The upper half of a pool robot's dry pod must keep out 25 kPa of water; its datum is the pod's axis at the joint with the lower half. That half brings a spigot 138.75 mm across and 8 mm high with a 3 mm O-ring, six screws on an 82 mm radius from 0°, and a key 6 mm wide and 11 mm high at 150°, its inner face at 75.4 mm. Two motor mounts of PC-ABS sit on faces square to lines that rise at 45° toward ±y from a point 23 mm below the joint, 76 mm along them; each has a keyed 39.8 mm spigot and a motor 36 mm across hanging inward. The dome is screwed on at (±30, ±22), 71 mm up, and two 2.4 mm electrodes, 8 mm apart, pass through the top at x = -50. Yearly need: 100,000.

This half must be tight at the joint, both mounts and the electrodes. ABS moulds accurately and welds by ultrasound to PC-ABS, which closes the mounts without more seals.

The body is a drum 145 mm across with 3 mm walls, cut by two 45° roofs with keyed openings for the mounts. Core and cavity meet inside each opening, so the slopes need no slides.

At the joint a bore of 143.25 mm leaves 2.25 mm for the O-ring, a squeeze of 25%. The seal is radial because the screws stand 82 mm apart and a flange bows between them. A thickened hoop backs the bore, and a lead-in guides the ring. Depth helps: 25 kPa on the bore's area presses the halves together with 400 N.

A notch takes the key, so the body goes on one way only. Four posts rise to the dome's screws. Inside the top, a walled well 3 mm deep takes potting round the electrodes, and a fin outside parts them.

The part in CadQuery (millimetres):

```python
"""Pod body: the pod's upper half, or head. The cover is the lower half, and each jet runs along a motor's axis. The origin is on the pod's axis, 72 below the joint; z is up."""

import math
import cadquery as cq

SIDES = (1, -1)
THICK = 3  # the pod's walls
LARGE_PILOT = 2.8
LARGE_BOSS = 7
WELLS, WELL_Z = [(30 * i, 22 * j) for i in SIDES for j in SIDES], 143  # where the pod is screwed to the dome
POD_FLANGE = 69
POD_TOP = 122
POD_JOINT = POD_FLANGE + THICK
HEAD_D, RING_D, RING_CORD, POD_SCREW_R, POD_SCREWS = 145, 138, 3, 82, 6
GLAND_DEEP, GLAND_H, SPIGOT_H, SPIGOT_PLAY = 2.25, 4, 8, 0.55  # the O-ring is squeezed by a quarter between the cover's spigot and the head's bore, and centres them; the screws only keep the halves together
KEY_TURN, KEY_W, KEY_H = 150, 6, 11  # a key lets the head go on one way round
PIN_PITCH = 8
PIN_D = 2.4
ELECTRODE_AT = (-50, 0)
JET_TURN, JET_Z, ROOF = 45, 49, 79  # the jet's rise, where it crosses the pod's axis, and the mount's distance from there
MOUNT_HOLE = 40
MOUNT_KEY = 4


def tan(degrees):
    return math.tan(math.radians(degrees))


def pin(d, z0, z1, draft=1):
    """A drafted round boss or core pin: d across at z0, narrowing toward z1."""
    base, way = cq.Vector(0, 0, z0), cq.Vector(0, 0, z1 - z0)
    high = abs(z1 - z0)
    return cq.Solid.makeCone(d / 2, d / 2 - high * tan(draft), high, base, way) if draft else cq.Solid.makeCylinder(d / 2, high, base, way)


def block(w, l, z0, z1, draft=1, r=0):
    """A drafted block, rib or pocket: w by l at z0 with corners of radius r, narrowing toward z1."""
    high = abs(z1 - z0)
    if draft < 0:
        more = high * tan(-draft)
        return block(w + 2 * more, l + 2 * more, z1, z0, -draft, r and r + more)
    outline = cq.Sketch().rect(w, l)
    if r:
        outline = outline.vertices().fillet(r)
    plane = cq.Plane((0, 0, z0), (1, 0, 0), (0, 0, z1 - z0))
    return cq.Workplane(plane).placeSketch(outline).extrude(high, taper=draft).val()


def turned(*points):
    """A body of revolution about z from its half section (r, z)."""
    return cq.Workplane("XZ").polyline(points).close().revolve(360, (0, 0, 0), (0, 1, 0))


def both_ends(shape):
    """A feature and its twin, half a turn round."""
    return cq.Workplane().newObject([shape, shape.rotate(cq.Vector(0, 0, 0), cq.Vector(0, 0, 1), 180)])


JET = cq.Location((0, 0, JET_Z), (1, 0, 0), JET_TURN - 90) * cq.Location((0, 0, ROOF))  # the rear pump's frame: z along the jet, from the face of its mount
POD_EARS = [(POD_SCREW_R * math.cos(2 * math.pi * k / POD_SCREWS), POD_SCREW_R * math.sin(2 * math.pi * k / POD_SCREWS)) for k in range(POD_SCREWS)]
SPIGOT_R, GLAND_R = ((RING_D + RING_CORD + s * GLAND_DEEP) / 2 for s in (-1, 1))
KEY_R = GLAND_R + THICK + 0.8  # the key's inner face
ELECTRODE_SEAT = cq.Location((*ELECTRODE_AT, POD_TOP - THICK), (1, 0, 0), 180) * cq.Location((0, 0, 0), (0, 0, 1), 90)
WELL_L, WELL_W, WELL_DEEP = 14, 6.4, 3  # potting well round a pair of pins


def pod_flange(z0, z1):
    outline = (
        cq.Sketch()
        .circle(POD_SCREW_R - 4)
        .push(POD_EARS)
        .circle(5.5)
        .reset()
        .clean()
        .vertices()
        .filter(lambda v: abs(math.hypot(v.X, v.Y) - POD_SCREW_R + 4) < 0.01 and abs(v.Y) > 0.01)
        .fillet(5)
        .reset()
    )
    return cq.Workplane("XY", origin=(0, 0, z0)).placeSketch(outline).extrude(z1 - z0, taper=1)


def pod_key(play=0):
    """The key on the cover's flange; with play, the notch for it in the head's."""
    place = cq.Location((0, 0, 0), (0, 0, 1), KEY_TURN) * cq.Location((KEY_R + 1.2 + 4 * play, 0, 0))
    return block(2.4 + 10 * play, KEY_W + 2 * play, POD_JOINT - 1, POD_JOINT + KEY_H, -1 if play else 1).moved(place)


def pin_well():
    """The wall of a potting well, and what is cored out of it: the well and the holes for two pins."""
    holes = [pin(PIN_D - 0.04, -THICK - 1, 1, 0).moved(cq.Location((s * PIN_PITCH / 2, 0, 0))) for s in SIDES]
    return block(WELL_L + 3.4, WELL_W + 3.4, -1, WELL_DEEP, 1, 3), [block(WELL_L, WELL_W, 0, WELL_DEEP + 1, -1, 1.5), *holes]


def head_body(inset):
    """The pod's head as one solid, or the room inset inside it: a drum with a roof toward each jet."""
    r = HEAD_D / 2 - inset
    return (
        turned((0, POD_JOINT + 1 - inset), (r, POD_JOINT + 1 - inset), (r - 1.5, POD_TOP - inset), (0, POD_TOP - inset))
        .edges(">Z")
        .fillet(7 - inset)
        .cut(both_ends(block(200, 200, -THICK - inset, 60, 0).moved(JET)))
    )


def mount_opening(grow, z0, z1):
    """The keyed opening in each roof; shrunk, it is the mount's spigot."""
    return (
        cq.Workplane("XY", origin=(0, 0, z0))
        .circle(MOUNT_HOLE / 2 + grow)
        .extrude(z1 - z0)
        .moveTo(MOUNT_HOLE / 2, 0)
        .rect(MOUNT_KEY + 2 * grow, MOUNT_KEY + 2 * grow)
        .extrude(z1 - z0)
        .val()
    )


def head_bore():
    """From the joint face up: a lead-in, the O-ring's gland, and the bore that takes the cover's spigot."""
    step, top, bore = POD_JOINT + GLAND_H, POD_JOINT + SPIGOT_H + 0.5, SPIGOT_R + SPIGOT_PLAY
    return turned((0, POD_JOINT - 1), (GLAND_R + 1.3, POD_JOINT - 1), (GLAND_R + 0.02, POD_JOINT + 1.1), (GLAND_R - 0.02, step), (bore + 0.15, step), (bore, step + 0.2), (bore - 0.04, top), (bore - 2, top + 2), (0, top + 2))


def at_points(points, shape):
    """A copy of the shape at each point."""
    return cq.Workplane().pushPoints(points).eachpoint(lambda loc: shape.moved(loc))


wall, cores = pin_well()
body = pod_flange(POD_JOINT, POD_JOINT + THICK + 0.5).union(head_body(0))
body = body.union(turned((0, POD_JOINT + 1), (GLAND_R + THICK + 0.4, POD_JOINT + 1), (GLAND_R + THICK + 0.2, POD_JOINT + GLAND_H + 2), (HEAD_D / 2 - 1, POD_JOINT + SPIGOT_H + 1), (0, POD_JOINT + SPIGOT_H + 1)))  # hoop round the gland
body = body.union(at_points(POD_EARS, pin(LARGE_BOSS + 0.4, POD_JOINT + 1, POD_JOINT + 14)))
body = body.cut(at_points(POD_EARS, pin(LARGE_PILOT + 0.1, POD_JOINT - 1, POD_JOINT + 12, 0.5)))
# posts that the dome is screwed to
body = body.union(at_points(WELLS, pin(LARGE_BOSS, WELL_Z, POD_TOP - 1, -0.6)))
body = body.cut(at_points(WELLS, pin(LARGE_PILOT + 0.1, WELL_Z + 1, WELL_Z - 12, 0.5)))
body = body.cut(at_points(WELLS, pin(3.4, POD_TOP - THICK - 1, WELL_Z - 15)))
body = body.cut(head_body(THICK)).cut(head_bore()).cut(pod_key(0.2))
body = body.cut(both_ends(mount_opening(0, -2 * THICK - 1, 0).moved(JET)))
body = body.union(wall.moved(ELECTRODE_SEAT))
body = body.union(block(1.8, 10, -THICK + 1, -THICK - 7).moved(ELECTRODE_SEAT))  # a fin parts the two electrodes
for c in cores:
    body = body.cut(c.moved(ELECTRODE_SEAT))

result = body
```
